The battery end of a rack shuttle needs a roof that closes its housing and sheds whatever falls on it.

In mm from the shuttle's middle, and above the rails:

- It is welded all round to an upright sheet wall, 760 wide outside, reaching 570 along, with R60 corners in plan. The wall's upper edge is level to 420 along, then falls to about 239 at the end.
- Toward the bay it rests on a bulkhead, 264 to 272 along, whose top is at 328.8. A moving arm's edge passes at 261 and must not be touched.
- Inside, a battery plug reaches up to 314.
- Two hooks are welded underneath, ±250 across, from 272 along.
- Top no higher than 332.
- White, no openings; 300 a year.

The wall's edge runs in two straight parts, so a single sheet with one bend does it. I take 1.2 mm DC01, which can be welded to the wall and coated with it afterwards. A pressed lid would need a tool that 300 a year hardly repay.

The top's underside rests on the bulkhead's outer edge, 272 along and 328.8 up. From there the top falls by 8 mm to the bend, about 3°, and even at the bend it is over 6 mm above the battery plug's height. Its edge stands at 264, 3 mm from the moving arm, and is the lid's highest point, at 330.4. At 433 the sheet bends by 28°, with an inside radius of 2 mm, and falls 82 mm over the last 137.

A top that was level to 420 would keep whatever fell on those 156 mm; from this one, liquid runs off. Loose pieces will lie there even so, and must be wiped off. A top steep enough for them, 20° or more, would run into the battery. For them the need is missed, and the lead engineer must say whether wiping will do.

Two neighbours have to suit the fall. I ask the wall's designer to cut the level edge down to the same line, from nothing at the bulkhead to 8 mm at 433, where it meets the slope. The shuttle's other end has the same wall, so its lid needs this fall too. I ask the hooks' designer to close their bend from 90° to 87°, so that they lie against the lid and hang straight down behind the bulkhead.

The two end corners must look like R60 from above, but they lie on the slope. In the flat they are therefore cut as ellipses, 60 mm across and 70 mm down the slope. The edges are brushed before bending, since fitters lift the cover by hand.

The model, in CadQuery:

```python
"""Near lid."""

import math
import cadquery as cq

X = cq.Vector(1, 0, 0)
BOTH = (-1, 1)
HALF_W, HALF_L, HEIGHT = 380, 570, 330
BAY_Y = 264  # where the housings begin
BULK_OUT, TOP_FALL = 272, 8  # the top rests on the bulkhead's outer edge, and falls from there to the bend, to shed liquid
CREASE_Y, NOSE_Z = 420, 240  # the slope's line runs from here, at full height, down to the nose; the bend lies on it, lower by the top's fall
SLOPE = math.atan2(HEIGHT - NOSE_Z, HALF_L - CREASE_Y)
CORNER_R = 60
COVER_T = 1.2
LID_BEND_R = 2


def folded(path, thickness, radius, plane):
    """The section of a bent sheet whose middle runs along the path."""
    start, bend, end = path
    fall_1 = math.atan2(start[1] - bend[1], bend[0] - start[0])
    fall_2 = math.atan2(bend[1] - end[1], end[0] - bend[0])
    half = thickness / 2
    setback = (radius + half) * math.tan((fall_2 - fall_1) / 2)

    def at(point, fall, along, up):
        return (
            point[0] + along * math.cos(fall) + up * math.sin(fall),
            point[1] - along * math.sin(fall) + up * math.cos(fall),
        )

    return (
        cq.Workplane(plane)
        .moveTo(*at(start, fall_1, 0, half))
        .lineTo(*at(bend, fall_1, -setback, half))
        .tangentArcPoint(at(bend, fall_2, setback, half), relative=False)
        .lineTo(*at(end, fall_2, 0, half))
        .lineTo(*at(end, fall_2, 0, -half))
        .lineTo(*at(bend, fall_2, setback, -half))
        .tangentArcPoint(at(bend, fall_1, -setback, -half), relative=False)
        .lineTo(*at(start, fall_1, 0, -half))
        .close()
    )


SLOPE_PLANE = cq.Plane(origin=(0, CREASE_Y, HEIGHT), xDir=X, normal=(0, math.sin(SLOPE), math.cos(SLOPE)))

run, half = (HALF_L - CREASE_Y) / math.cos(SLOPE), COVER_T / 2
crease = (CREASE_Y - half * math.tan(SLOPE / 2) + TOP_FALL / math.tan(SLOPE), HEIGHT - half - TOP_FALL)
rise = TOP_FALL * (BULK_OUT - BAY_Y) / (crease[0] - BULK_OUT)  # of the edge toward the bay, above the bulkhead
nose = (HALF_L - half * math.sin(SLOPE), NOSE_Z - half * math.cos(SLOPE))
corner = CORNER_R / math.cos(SLOPE)

lid = folded([(BAY_Y, HEIGHT - half + rise), crease, nose], COVER_T, LID_BEND_R, "YZ").extrude(HALF_W, both=True)
rounds = (
    cq.Workplane(SLOPE_PLANE)
    .pushPoints([(s * (HALF_W - CORNER_R), run - corner) for s in BOTH])
    .ellipse(CORNER_R, corner)
    .extrude(2 * COVER_T, both=True)
)
corners = (
    cq.Workplane(SLOPE_PLANE)
    .pushPoints([(s * HALF_W, run) for s in BOTH])
    .rect(2 * CORNER_R, 2 * corner)
    .extrude(2 * COVER_T, both=True)
    .cut(rounds)
)
lid = lid.cut(corners)

result = lid
```
